Under four of a drone's motors hangs a spray lance with its nozzle 238 mm below the motor housing. Lances get knocked by crates and stubble, and should give way and spring back. Design the piece that holds the lance to the housing.

The housing's underside is flat across its fins, with two M3 threads 14 mm either side of the axis. Each screw comes with a flanged steel bush, 4.5 mm outside and 3.5 mm long under its rim. The lance ends at the top in a barbed stem, 12 mm across, 13 mm over the barbs and 24 mm long, with two flats 9 mm apart that face the screws. The shoulder below the stem must sit 36 mm under the housing. The flat spray fan may not turn out of line.

A lance weighs about 0.1 kg, so 3 N at full thrust. Pesticide runs over it. 12,000 a year.

The load is tiny and the knocks are not, so the whole piece is the spring: one EPDM moulding.

A flange, 22 by 38 mm and 4 mm thick, lies against the housing. The steel bushes are 3.5 mm long, so the screws clamp metal and squeeze the rubber by only an eighth. The 3.2 mm holes grip the 4.5 mm bushes.

From the flange a round boss runs down to 36 mm, where the lance's shoulder meets it. It tapers from 20 to 18 mm across, so it leaves the mould. The stem fills its lower 24 mm, so it bends mostly in the 8 mm of hollow rubber between flange and stem.

The bore is 11.5 mm with flats 8.6 mm apart. It is smaller than the stem all round, so the rubber closes behind the barbs and holds the lance without a clip. The flats keep the fan in line. The pull-out force, and how well the lance returns after a knock, are to be tested.

The part in CadQuery (millimetres):

```python
"""Lance hanger, as it hangs: z points up, and the housing's underside is at z = -22."""

import cadquery as cq

FIN_TIP = -22
HANGER_SCREWS = [(0, 14), (0, -14)]
HANGER_END = -58
STEM_FLATS = 9
HANGER_FLANGE, STEM_D = 4, 12

flange = (
    cq.Workplane("XY", origin=(0, 0, FIN_TIP))
    .rect(22, 38)
    .extrude(-HANGER_FLANGE)
    .edges("|Z")
    .fillet(9)
    .faces(">Z")
    .workplane(origin=(0, 0, FIN_TIP))
    .pushPoints(HANGER_SCREWS)
    .hole(2 * 1.6)
)

peg = (
    cq.Workplane("XZ")
    .polyline([
        (0, FIN_TIP - HANGER_FLANGE),
        (20 / 2, FIN_TIP - HANGER_FLANGE),
        (18 / 2, HANGER_END),
        (0, HANGER_END),
    ])
    .close()
    .revolve(360, (0, 0, 0), (0, 1, 0))
)

stem = (
    cq.Workplane("XY", origin=(0, 0, HANGER_END))
    .circle((STEM_D - 0.5) / 2)
    .extrude(FIN_TIP - HANGER_END)
    .intersect(
        cq.Workplane("XY", origin=(0, 0, HANGER_END))
        .rect(2 * STEM_D, STEM_FLATS - 2 * 0.2)
        .extrude(FIN_TIP - HANGER_END)
    )
)

hanger = flange.union(peg).cut(stem)

result = hanger
```
